At the front of each compartment of a feed hopper, an auger pushes pellets through the end wall into a collecting box. We need the passage round the auger. It must meter the flow: pellets may leave only as the auger turns, even with the hopper full.

Datum: the end wall's hopper side, on the auger's axis.
- End wall: 1.5 mm stainless sheet with a hole of 89.1 mm.
- Auger: 80 mm across, 60 mm pitch at this end, turning at 60 rpm. Its flights end 48 mm in front of the datum.
- Trough under the auger, on the hopper side: inner radius 44.5 mm.
- Collecting box: its far wall is 127 mm in front, and pellets must drop freely before it.

Feed touches it all day, in damp air with ammonia. The two compartments of 200 wagons make 400 pieces a year.

A length of standard stainless tube does the whole job. 88.9 mm tube fits both the hole in the wall and the trough's 44.5 mm radius, so it lies close in the trough and is welded to the wall. The hole leaves it only 0.2 mm, though, and tube sold to ±0.5% may measure 89.3 mm and not go in: it must be ordered at 89.0 mm at most, and gauged before it is sawn. Inside the hopper its end stands 2 mm above the trough's floor, a step that holds back the lowest pellets. The dose doesn't suffer, as the flights pass 4.5 mm above the trough and a thin layer lies still there anyway. It is sawn, tumbled to take off the burrs, and passivated.

The 2 mm wall leaves 84.9 mm inside, which is 2.45 mm round the auger.

I make it 120 mm long and set the wall at its middle. The 60 mm inside the hopper cover one full pitch, so there is always a turn of the screw between the standing feed and the outlet. The 60 mm in front reach 12 mm beyond the last flight, which therefore never turns in the open. That leaves about 67 mm for the pellets to fall before the far wall.

The model, in CadQuery:

```python
"""Outlet tube, along z. It starts at z = 0 in the collecting box; the brief's datum is on its axis at z = 60."""

import cadquery as cq

OUTLET_D, OUTLET_WALL, OUTLET_LENGTH = 88.9, 2, 120


def tube(d, wall, length):
    return cq.Workplane("XY").circle(d / 2).circle(d / 2 - wall).extrude(length)


def make_outlet_tube():
    return tube(OUTLET_D, OUTLET_WALL, OUTLET_LENGTH)


result = make_outlet_tube()
```
